- Gives a sheet-steel underwater housing a sound thread for a cable gland, plug, connector or air regulator.
- Thread: M16 × 1.5. The longest stem reaches 13.5 mm below its sealing ring.
- Sealing ring: 16.7 × 24 × 1.5, steel with a rubber lip; it needs a flat, smooth face outside the wall.
- Walls: weldable structural steel, 5 mm thick at four ports and 8 mm at two, each with a 24.4 mm hole. One piece should suit all six.
- The joint to the wall must be watertight at 10 m.
- Fittings are taken out and put back in service.
- 360 a year.

A 5 mm wall holds only three turns of this thread and gives the ring no true face, so the boss adds both. It is parted from S235 bar, which welds to the wall without trouble.

A 24 mm spigot, 5 long, centres it in the hole. The head is 30 across, so a 3 mm shoulder rests on the wall and leaves an edge for a weld all round. At 8 mm high, the head lifts the sealing face clear of that weld, and 29 mm of flat remain inside the chamfer for the 24 mm ring.

The thread runs right through, 13 mm or more than eight turns, and leaves 4 mm of wall in the spigot. Weld heat would pull a finished thread out of round, so the bar part gets only a pilot hole; it is drilled to size and tapped once it is in the wall.

CAD program (CadQuery, mm):

```python
"""Port boss."""

import cadquery as cq

LEAD_IN = 0.5
SHEET = 5
BOSS_D = 30
BOSS_H = 8
BOSS_PILOT_D = 24
M16F = 16  # major diameter

pilot = cq.Workplane("XY").circle(BOSS_PILOT_D / 2).extrude(-SHEET)

boss = (
    cq.Workplane("XY")
    .circle(BOSS_D / 2)
    .extrude(BOSS_H)
    .union(pilot)
    .faces("<Z or >Z")
    .edges()
    .chamfer(LEAD_IN)
    .faces(">Z")
    .workplane(origin=(0, 0, BOSS_H))
    .hole(M16F, BOSS_H + SHEET)
)

result = boss
```
